Two folding propeller blades have to be joined to a small motor by a part that lets each swing freely about its own upright axis. The motor's flat top is the datum: its 1.5 mm shaft stands 2.6 mm above it in the centre, and two M1.6 threads lie 4.5 mm to either side. Each blade has an eye 6.6 mm across with a 3.7 mm bore, 2 mm long, above which a 4.6 mm screw head is sunk. Where a swinging blade crosses the motor's rim it dips about 1.5 mm below its eye. At 8,100 rpm each blade, 0.7 g centred 30 mm out, pulls outward with 15 N. The yearly need is 800,000.

The blades pull 15 N each and the screws must stay tight, so I choose glass-filled nylon, PA6-GF30, which creeps little under a screw head, and mould it.

Each blade turns on a 3.5 mm pin, 2.2 mm high. The screw bottoms on the pin and clamps the carrier to the motor, while the 2 mm eye keeps 0.2 mm of play. With the pull 1 mm above the pin's root, bending is 15 N mm on a section modulus of 3.9 mm³, or about 4 MPa.

The pins stand on 6.2 mm posts, 4.2 mm high, which lift the blades more than 2 mm clear of the motor's rim. A web 2.8 mm high joins the posts. Its 1.6 mm hole centres the carrier on the shaft, so balance does not hang on the screws' clearance.

CAD program (FreeCAD, mm):

```python
"""Blade carrier. Centred on the motor's shaft, and clamped to the bell by the two blade screws."""

import math
import FreeCAD as App
import Part
from FreeCAD import Vector

DRAFT = 0.7
SIDES = (1, -1)
SHAFT_D = 1.5
HINGE_R, POST_D, POST_H, PIN_D, PIN_H = 4.5, 6.2, 4.2, 3.5, 2.2


def pin(at, d, z0, z1, draft=DRAFT):
    """A round boss or hole, d across at z0; it narrows toward z1 by the draft."""
    height = z1 - z0
    tip = d / 2 - height * math.tan(math.radians(draft))
    return Part.makeCone(d / 2, tip, height, Vector(*at, z0))


posts = [(side * HINGE_R, 0) for side in SIDES]

carrier = Part.makeBox(2 * HINGE_R, 4.2, 2.8, Vector(-HINGE_R, -4.2 / 2, 0))
carrier = carrier.multiFuse([pin(at, POST_D, 0, POST_H) for at in posts]).removeSplitter()

for at in posts:
    shank = Part.makeCylinder(PIN_D / 2, PIN_H - 0.15, Vector(*at, POST_H))
    tip = Part.makeCone(PIN_D / 2, PIN_D / 2 - 0.15, 0.15, Vector(*at, POST_H + PIN_H - 0.15))
    carrier = carrier.fuse(shank.fuse(tip))
carrier = carrier.removeSplitter()

for at in posts:
    carrier = carrier.cut(pin(at, 1.85, 0, POST_H + PIN_H))
carrier = carrier.cut(Part.makeCylinder((SHAFT_D + 0.1) / 2, 2.8))

result = carrier.removeSplitter()
Part.show(result)
```
